The last gear of a sweeping roller's drive also has to be the roller's socket, because owners pull the roller out for cleaning. We build 300,000 robots a year, with one in each.

Datum: the axis, with z = 0 at the outer face of the bearing and +z toward the roller.
- Bearing: 12 × 21 × 5, from z 0 to 5. Its inner ring is 14.9 outside; nothing that turns may touch the outer ring.
- Mate: nylon idler, module 0.7, 26 teeth, shift −0.3, 20°, 17.5 away, from z −4.6 to −0.6. The ratio to it is 24 to 26.
- Case: a fixed ring, radii 4.7 to 6.1, at z −4.8.
- Roller: 6.0 square plug with corners of 0.8, tip at z 3.1. It must slip in by feel.

Torque is 0.05 N m in use and 0.17 N m in a jam, at about 1,300 rpm. Fine dust gets in.

Gear, shaft and socket become one acetal moulding. It runs on a nylon idler, and acetal keeps its size, which matters for the bearing's fit.

The 24 teeth have a shift of +0.3 to match the idler's −0.3. They end at z −0.6, so they clear the outer ring. Between them and the bearing a shoulder 13.8 across touches the inner ring only.

The seat is 12.08, pressed into the 12 bore. It holds a 6.3 square socket, 0.15 larger than the plug on each side so that it finds its way in. Even at the socket's corners the seat keeps a 1.8 wall. The floor lies 1.3 beyond the plug's tip, so the plug never bottoms.

A jam puts 0.17 N m / 8.4 mm = 20 N on 4 mm of tooth, little for this size.

From the other end a pocket 8.8 across leaves a 1.8 floor, to avoid a thick lump that would sink. The toothed end stops 0.2 from the case's ring, which keeps the gear in its bearing.

The model, in FreeCAD:

```python
"""Roller gear."""

import FreeCAD as App
import Part
from FreeCAD import Vector
from math import acos, cos, degrees, pi, radians, sin, tan

DRAFT = 0.7
PRESSURE_ANGLE, BACKLASH = 20, 0.12
ROLLER_GEAR = (0.7, 24)
SHIFT = 0.3


def polar(radius, angle, z=0):
    """A point at an angle from +x."""
    return Vector(radius * cos(radians(angle)), radius * sin(radians(angle)), z)


def rounded_square(width, radius, z):
    """A square wire about the z axis, with round corners."""
    middle = width / 2 - radius
    arcs = []
    for angle, x, y in ((0, 1, 1), (90, -1, 1), (180, -1, -1), (270, 1, -1)):
        centre = Vector(x * middle, y * middle, z)
        arcs.append([centre + polar(radius, angle + turn) for turn in (0, 45, 90)])
    edges = []
    for arc, following in zip(arcs, arcs[1:] + arcs[:1]):
        edges.append(Part.Arc(*arc).toShape())
        edges.append(Part.LineSegment(arc[2], following[0]).toShape())
    return Part.Wire(edges)


def teeth(module, count, shift=0.0, z=0):
    """An involute gear with a tooth on +x."""
    pitch = module * count / 2
    base = pitch * cos(radians(PRESSURE_ANGLE))
    root, tip = (pitch + module * (shift + k) for k in (-1.25, 1))
    involute = lambda r: tan(acos(base / r)) - acos(base / r)
    thick = module * (pi / 2 + 2 * shift * tan(radians(PRESSURE_ANGLE))) - BACKLASH / 2
    half = lambda r: degrees(thick / (2 * pitch) + involute(pitch) - involute(max(r, base)))
    foot = root if root > base - 0.05 else base
    flank = (foot, foot + 0.45 * (tip - foot), tip)
    edges = []
    for k in range(count):
        mid = k * 360 / count
        rise = [polar(r, mid - half(r), z) for r in flank]
        fall = [polar(r, mid + half(r), z) for r in reversed(flank)]
        start, end = polar(root, mid - half(root), z), polar(root, mid + half(root), z)
        if foot > root:
            edges.append(Part.LineSegment(start, rise[0]).toShape())
        edges.append(Part.Arc(*rise).toShape())
        edges.append(Part.LineSegment(rise[-1], fall[0]).toShape())
        edges.append(Part.Arc(*fall).toShape())
        if foot > root:
            edges.append(Part.LineSegment(fall[-1], end).toShape())
        edges.append(Part.LineSegment(end, polar(root, mid + 360 / count - half(root), z)).toShape())
    return Part.Face(Part.Wire(edges))


gear = teeth(*ROLLER_GEAR, SHIFT, -4.6).extrude(Vector(0, 0, 4))
collar = Part.makeCylinder(6.9, 0.6, Vector(0, 0, -0.6))
seat = Part.makeCylinder(6.04, 6)  # seat of a 6801 bearing
part = gear.fuse(collar).fuse(seat).removeSplitter()

# square socket for the roller
inset = (6 - 1.8) * tan(radians(DRAFT))
socket = Part.makeLoft([
    rounded_square(6.3 - 2 * inset, 0.6 - inset, 1.8),
    rounded_square(6.3, 0.6, 6),
], True, True)
part = part.cut(socket)

part = part.cut(Part.makeCone(4.4, 4.4 - 4.6 * tan(radians(2)), 4.6, Vector(0, 0, -4.6)))

result = part
Part.show(result)
```
